This is the lowest plate of a small quadcopter frame. It ties four arm roots together and carries a power board and the foot of a nose camera mount.

Datum: frame centre, x right, y to the tail.

- Eight fixed M3 bolts enter together from above: (±31.42, −40.65), (±25.32, −54.35), (±31.42, 40.65), (±25.93, 52.98). They have 5 mm round spacers above and nuts below.
- Two 5 mm posts, M3, at (±25.5, −73.5), screwed from below.
- Power board: M3 holes on a 45 mm square at the centre.
- Camera mount: 1.5 mm thick, standing at y = −73.5, with tabs 11.5 mm wide at x = ±12.75.
- A key from below must reach 5.7 mm screw heads at (±25.5, −9) and (±25.5, 73.5), and nuts at (±17.3, ±34.3).
- It shares up to 0.55 N m per arm with a plate above: 6 N of motor thrust, 91 mm out from the bolts when the arms are set to their longer, 280 mm wheelbase.
- Outdoor use; as light as possible; 5,000 a year.

The plate must resist twist yet weigh little, so it is routed from 1.5 mm carbon fibre laminate (stock name phenolic laminate).

- **Bolt holes:** 3.4 mm, because all eight fixed bolts must enter at once.
- **Waist:** the plate narrows to 45 mm at the middle. Its edge lies at x = 22.5, just inside the screw heads, which begin at 25.5 − 2.85 = 22.65. The tail stops at y = 59.5, short of the rear heads.
- **Windows:** they remove weight and open the way to the nuts. Behind the centre they leave two diagonal braces about 3.6 mm wide, which keep the frame from twisting.
- **Camera slots:** 1.6 mm wide for the 1.5 mm mount. A router leaves round corners, so each slot ends in a 2.5 mm round relief, which leaves the tab 0.1 mm of side play.

The model, in build123d:

```python
"""Bottom plate."""

from math import cos, radians, sin
from build123d import *

SHEET = 1.5
M3_CLEAR = 3.2
M3_FREE = 3.4
CORNER_R, BLEND_R, WINDOW_R, TIGHT_R = 4, 3, 2, 1.25
POST_X = 25.5
END_POST_Y = 73.5
WHEELBASE, MOTOR_BEARING, SWEEP = 250, 39, 24
MOTOR_X, MOTOR_Y = (WHEELBASE / 2 * f(radians(MOTOR_BEARING)) for f in (cos, sin))
OUTER_ROW, ROOT_LINE = -75.5, 8
FRONT_LINES = (ROOT_LINE, -7)
REAR_LINES = (ROOT_LINE, -5.5)  # closer than the front pair, so that front and rear arms don't fit each other's bolts
HALF_WIDTH = 30
CHIN_END = 96.5
SHOULDER = [(HALF_WIDTH, 26), (39.5, 37), (39.5, 41.5), (HALF_WIDTH, 59.5)]
BOARD_PATTERNS = (30.5, 45)  # a 36 mm flight controller stands on the middle plate; a flat 50 mm power board slides into the lower bay
CHIN_SLOT_Y, CHIN_SLOT = -83.5, (16.5, 4)
WAIST = (22.5, 17.5)  # leaves the screw heads at (+-25.5, -9) open to a key
BOTTOM_TAIL = [(21, 59.5), (21, 44)]
NOSE_WINDOW_Y, NOSE_WINDOW = -62.5, (26, 11)
ROOT_WINDOW = [(2.5, -38.5), (6.5, -49), (12, -49), (17, -54), (24, -47), (24, -43), (13, -43)]
BAY_WINDOW = [(4, 2), (18, 2), (18, 26), (27, 34), (25, 39), (14, 39), (8, 33), (4, 33)]  # a way to the board screws and root nuts
TAIL_BAY_WINDOW = [(4.5, 3), (18, 3), (18, 23)]
BRACE_WINDOW = [(0, 3), (16, 26.5), (28, 34), (25.5, 40)]  # leaves two diagonal braces, which keep the frame from twisting
TIE_HOLE_Y = -36.5
FIT_PLAY = 0.1
TAB_X = 12.75
SLOT_RELIEF_D, SLOT_RELIEF_SPAN = 2.5, 9.6  # leaves the tab 0.1 of side play
SIDES = (1, -1)
FRONT, REAR = -1, 1
BOLT_LINES = {FRONT: FRONT_LINES, REAR: REAR_LINES}


def on_arm(side, end, along, across):
    """The plan position of a point of an arm."""
    c, s = cos(radians(SWEEP)), sin(radians(SWEEP)) * end
    return side * (MOTOR_X + along * c - across * s), end * MOTOR_Y + along * s + across * c


def both_sides(half):
    """A closed outline from its +x half."""
    return [*half, *[(-x, y) for x, y in reversed(half) if x]]


def nose_half(points):
    """The points of the tail half mirrored to the nose, in running order."""
    return [(x, -y) for x, y in reversed(points)]


LONG_POSTS = [(side * POST_X, -END_POST_Y) for side in SIDES]
ARMS = [(side, end) for end in (FRONT, REAR) for side in SIDES]
BOLTS = [on_arm(side, end, OUTER_ROW, -end * line) for side, end in ARMS for line in BOLT_LINES[end]]  # through both lower plates


def tab_slots():
    """The two slots for the camera plate's tabs, with round reliefs."""
    with BuildSketch() as slots:
        with Locations([(side * TAB_X, -END_POST_Y) for side in SIDES]):
            Rectangle(SLOT_RELIEF_SPAN, SHEET + FIT_PLAY)
            with GridLocations(SLOT_RELIEF_SPAN, 0, 2, 1):
                Circle(SLOT_RELIEF_D / 2)
    return slots.sketch


flank = [WAIST, *SHOULDER]
with BuildPart() as plate:
    with BuildSketch() as outline:
        Polygon(*both_sides([(HALF_WIDTH, -CHIN_END), *nose_half(flank), *flank, *BOTTOM_TAIL]), align=None)
        fillet(outline.vertices().filter_by_position(Axis.Y, -END_POST_Y, END_POST_Y), BLEND_R)
        fillet(outline.vertices().group_by(Axis.Y)[0], CORNER_R)
    extrude(amount=SHEET)
    with BuildSketch() as windows:
        for corners in (nose_half(BAY_WINDOW), TAIL_BAY_WINDOW, ROOT_WINDOW):
            Polygon(*corners, align=None)
        Polygon(*both_sides(BRACE_WINDOW), align=None)
        fillet(windows.vertices(), TIGHT_R)
        mirror(about=Plane.YZ)
        with Locations((0, NOSE_WINDOW_Y)):
            RectangleRounded(*NOSE_WINDOW, WINDOW_R)
        with Locations((0, CHIN_SLOT_Y)):
            SlotOverall(*CHIN_SLOT, rotation=90)
    extrude(amount=SHEET, mode=Mode.SUBTRACT)
    extrude(tab_slots(), amount=SHEET, mode=Mode.SUBTRACT)
    with Locations(*BOLTS):
        Hole(M3_FREE / 2)
    with Locations(*LONG_POSTS, (0, TIE_HOLE_Y)):
        Hole(M3_CLEAR / 2)
    with GridLocations(BOARD_PATTERNS[1], BOARD_PATTERNS[1], 2, 2):
        Hole(M3_CLEAR / 2)

result = plate.part
```
